Job: seal a floating ball in a DN25 coolant valve, one seat on each side of the ball. Distances are from the ball's centre along the pipe.

- Ball: polished stainless, 38 mm diameter, 24 mm bore, turned through 90° by a hand lever or by a small actuator, so friction must be low. Yet it alone must hold the lever, which swings level, at any setting.
- Pocket: 33.4 mm diameter, from 14 mm to a flat floor at 18 mm, which runs in to a 24 mm bore.
- An O-ring, 28 mm bore and 2 mm cord, lies between seat and floor. It must press the seat onto the ball and seal behind it.
- In some valves a 23.6 mm plug, resting on the ball, passes through one seat. Its 26.8 mm shoulder lies in a 27 mm recess, so the floor behind that seat runs in only to 27 mm. The plug can move back 0.2 mm before it lands on the recess's own floor, round the 24 mm bore.
- Shut, the ball pushes on one seat with 0.95 kN at the 15 bar proof pressure.
- 25% propylene glycol, 5 to 65 °C.
- Four valve seats a branch, ten branches, 300 manifolds: 12,000 a year.

Low friction against polished steel and indifference to glycol point to PTFE. The shape is a plain ring, so it is turned from tube, with the ball's face and the outside cut in one set-up to keep them concentric.

The face is a 19 mm spherical radius that touches the ball from 24 to 28.3 mm diameter. That band has about 175 mm² facing along the pipe, so 0.95 kN gives 5.4 MPa. Creep under that load needs a long test.

The back is stepped. The outer step stops at 16.5 mm, leaving the 2 mm O-ring 1.5 mm of room, a 25% squeeze. The inner part, 28 mm across, centres the ring and reaches 17.8 mm. Under heavy thrust the seat moves back 0.2 mm and lands on the floor, so the ring is not left to carry the load. Where the floor runs in to 24 mm, the seat lands on 163 mm², at 5.8 MPa. Behind the plug's seat only the rim from 27 to 28 mm is left, 43 mm², and 0.95 kN on that alone would be 22 MPa, too much for PTFE. There the ball also pushes the plug back onto its own floor, about 110 mm² more, which brings the mean to about 6 MPa. How the two share the load belongs in the long test.

The outside is 33.2 mm, free to slide in its pocket.

The part in OpenSCAD (millimetres):

```openscad
// Seat. An O-ring on the step behind it, squeezed by a quarter, presses it onto the ball; its friction holds the lever at any setting.

$fn = 96;

BALL_D = 38;
PORT = 24;
SEAT_D = 33.2;
SEAT_FACE = 12.7;
SEAT_BACK = 17.8;
SEAT_STEP_D = 28;
SEAT_STEP = 16.5;

// Half the section of a round piece, from (diameter, z) corners.
module section(points) {
    polygon([for (p = points) [p[0] / 2, p[1]]]);
}

SEAT_OUTSIDE = [
    [SEAT_D, SEAT_FACE],
    [SEAT_D, SEAT_STEP],
    [SEAT_STEP_D, SEAT_STEP],
    [SEAT_STEP_D, SEAT_BACK]
];

module seat() {
    rotate_extrude()
        difference() {
            section(concat(SEAT_OUTSIDE, [[PORT, SEAT_BACK], [PORT, SEAT_FACE]]));
            circle(d = BALL_D);
        }
}

seat();
```
